A depth camera and a status-lamp board have to hang under the front edge of a robot's deck. Please design what carries them; we need 1,000 a year.

The datum is the deck's underside, on the centreline, in the plane of the camera's back. The deck has two 4.5 mm holes, 25 mm either side and 16 mm behind that plane, reached only from above. The camera's axis is 9.5 mm below the deck. Its back has M3 threads 22.5 mm either side, and its lead leaves 4 mm below the axis, with a fitted plug of 16 x 8 mm.

The lamp board measures 92 x 18 mm. Its M3 holes are 41 mm either side and 31.5 mm below the deck, and its back lies 14 mm ahead of the camera's plane.

The camera weighs 45 g, so the load is only the shaking of a robot at 1.2 m/s on indoor floors.

Both units face forward and the deck is level, so an angle does the job: one bend in 2 mm mild steel, laser-cut and powder coated matt black. The load is tiny, and the sheet's thickness serves the pressed-in fasteners more than strength.

The top leg is 24 mm deep and lies against the deck. It holds two pressed-in M4 nuts, because only the screw heads above can be reached. The front leg hangs 40.5 mm, and ends 9 mm below the centres of the lamp board's screws. Its width of 98 mm runs 3 mm past the board at each end.

The camera sits flat on the front leg, with two 3.4 mm holes for screws from behind. Between them, a window of 20 x 11 mm lets the 16 x 8 mm plug through. The board stands on two pressed-in standoffs of 16 mm, counted from the sheet's rear face, which puts its back 14 mm ahead.

CAD program (build123d, mm):

```python
"""Sensor bracket. The front looks toward -y, and the brief's datum lies at x = 0, y = -196, z = 145."""

from build123d import *

WINDOW_Z = 135.5
STEEL_T = 2
DECK_Z = 145
SENSOR_Y, SENSOR_SCREWS, CAMERA_PITCH, USB_WAY = -196, [(-25, -180), (25, -180)], 45, (20, 11)
LAMP_BOARD, LAMP_BOARD_PITCH, LAMP_BOARD_Z = (92, 18), 82, 113.5
CLEAR = {3: 3.4, 4: 4.5, 5: 5.5, 6: 6.6}
CLINCH = {3: 4.2, 4: 5.4, 5: 6.4}  # holes for self-clinching nuts and standoffs


def level(z):
    return Plane.XY.offset(z)


def across(y):
    """The x-z plane at y, looking to the front."""
    return Plane.XZ.offset(-y)


def bent(points, t, radius=None):
    """The section of a bent sheet: one face runs through the points, and the metal lies to its left."""
    radius, points = radius or t, [Vector(p) for p in points]
    ways = [(b - a).normalized() for a, b in zip(points, points[1:])]
    lefts = [Vector(-w.Y, w.X) * t for w in ways]
    others = [points[0] + lefts[0], *(p + a + b for p, a, b in zip(points[1:], lefts, lefts[1:])), points[-1] + lefts[-1]]
    with BuildSketch() as section:
        Polygon(*points, *others[::-1], align=None)
        for near, far, before, after in zip(points[1:], others[1:], ways, ways[1:]):
            outer, inner = (near, far) if before.cross(after).Z > 0 else (far, near)
            fillet(section.vertices().sort_by_distance(outer)[0], radius + t)
            fillet(section.vertices().sort_by_distance(inner)[0], radius)
    return section.sketch


def bore(plane, depth, *patterns):
    """Holes into the part being built, from the plane against its normal. A pattern is (diameter, places); a thread has its major diameter."""
    for diameter, places in patterns:
        for place in places:
            add(Solid.make_cylinder(diameter / 2, depth, Plane(plane.from_local_coords(tuple(place)), z_dir=-plane.z_dir)), mode=Mode.SUBTRACT)


CAMERA_LEAD_Z = WINDOW_Z - 4

section = bent([(SENSOR_Y + 24, DECK_Z), (SENSOR_Y, DECK_Z), (SENSOR_Y, LAMP_BOARD_Z - 9)], STEEL_T, 1.5)
with BuildPart() as bracket:
    extrude(Plane.YZ * section, LAMP_BOARD[0] / 2 + 3, both=True)
    bore(level(DECK_Z), STEEL_T, (CLINCH[4], SENSOR_SCREWS))
    bore(across(SENSOR_Y), STEEL_T, (CLEAR[3], [(s * CAMERA_PITCH / 2, WINDOW_Z) for s in (-1, 1)]),
         (CLINCH[3], [(s * LAMP_BOARD_PITCH / 2, LAMP_BOARD_Z) for s in (-1, 1)]))
    # The camera's lead passes with its USB-A plug, 16 x 8
    with BuildSketch(across(SENSOR_Y)), Locations((0, CAMERA_LEAD_Z)):
        RectangleRounded(*USB_WAY, 2)
    extrude(amount=-STEEL_T, mode=Mode.SUBTRACT)

result = bracket.part
```
